- Carries an encoder's glass disc and a small ring magnet on the rear end of a motor shaft, at up to 6000 r/min.
- Datum: the face that sits on a shim; heights run away from the motor.
- Shaft: a 7.98 mm stub, 4 mm long from its shoulder, with an M3 thread in its end. The shim between shoulder and hub is chosen from 0.1 to 1 mm at assembly.
- Disc: 48 mm outside, 16 mm bore, 1 mm thick, underside at 5.6. It is pushed true by up to 0.15 mm a side before its adhesive cures.
- Magnet: 12 x 7 x 1.5 mm, rear face at 7.
- A circuit board lies at 9; nothing may touch it.
- A fixed floor with a 24 mm hole lies between 2.2 and 3.7.
- 60,000 a year.

The disc can be no truer than its seat, so shim face, bore and disc seat are turned in one chucking from 6061 bar. The recess follows from the other side.

The 8 H7 bore is 4.1 mm deep. With the thinnest shim the stub enters 3.9 mm, and the 0.1 mm that a 4 mm bore would leave is too little: by the general tolerances of ISO 2768 the stub may be 4.1 mm long (class m) and such a bore 3.95 deep (class f), and the hub would then stand 0.05 mm off its shim. The 4.1 mm leave 0.05 mm at worst, over a floor 1.4 mm thick, so the shim alone sets the disc's height. One M3 screw through this floor clamps the hub.

The disc sits on a flange 21 mm across and 1.5 thick, which clears the 24 mm hole. Its spigot is 15.7 mm, which gives the 0.15 mm a side for centring, and ends 0.4 mm above the glass.

A recess 12.1 mm across and 1.5 deep takes the magnet flush with the hub's end. The screw's head stands in the magnet's 7 mm bore and reaches 7.9, 1.1 mm short of the board. The neck is 12 mm across, with a 2 mm wall.

The model, in CadQuery:

```python
"""Encoder hub."""

import cadquery as cq

M3_HOLE = 3.4
STUB_AT = 90.5
STUB_END = 94.5
HUB_BORE = 8
STUB_ROOM = 0.1  # the bore is so much deeper than the stub is long, to clear its end even with the thinnest shim
DISC_AT = 96.6
DISC_BORE = 16
DISC_ROOM = 0.15  # a side, in which the disc is centred on the running shaft
SHIM_T = 0.5
HUB_AT = STUB_AT + SHIM_T
HUB_NECK, HUB_FLANGE, HUB_FLANGE_T, HUB_END = 12, 21, 1.5, 98
COUNT_MAGNET = (12, 7, 1.5)
HUB_SCREW_AT = HUB_END - COUNT_MAGNET[2]


def hub_profiles():
    """(radius, z) of the hub's outside, of the bore for the shaft's stub, and of the recess for magnet and screw head; z = 0 lies on the shim."""
    disc, end, floor, spigot = DISC_AT - HUB_AT, HUB_END - HUB_AT, HUB_SCREW_AT - HUB_AT, DISC_BORE / 2 - DISC_ROOM
    bore_l, recess = STUB_END - STUB_AT + STUB_ROOM, COUNT_MAGNET[0] / 2 + 0.05
    outside = [(HUB_NECK / 2, 0), (HUB_NECK / 2, disc - HUB_FLANGE_T), (HUB_FLANGE / 2, disc - HUB_FLANGE_T), (HUB_FLANGE / 2, disc), (spigot, disc), (spigot, end - 0.3), (spigot - 0.3, end)]
    bore = [(HUB_BORE / 2 + 0.3, 0), (HUB_BORE / 2, 0.3), (HUB_BORE / 2, bore_l), (M3_HOLE / 2, bore_l)]
    return outside, bore, [(recess + 0.3, end), (recess, end - 0.3), (recess, floor), (M3_HOLE / 2, floor)]


outside, bore, recess = hub_profiles()
hub = (
    cq.Workplane("XZ")
    .polyline([*outside, *recess, *bore[::-1]])
    .close()
    .revolve(360, (0, 0, 0), (0, 1, 0))
)

result = hub
```
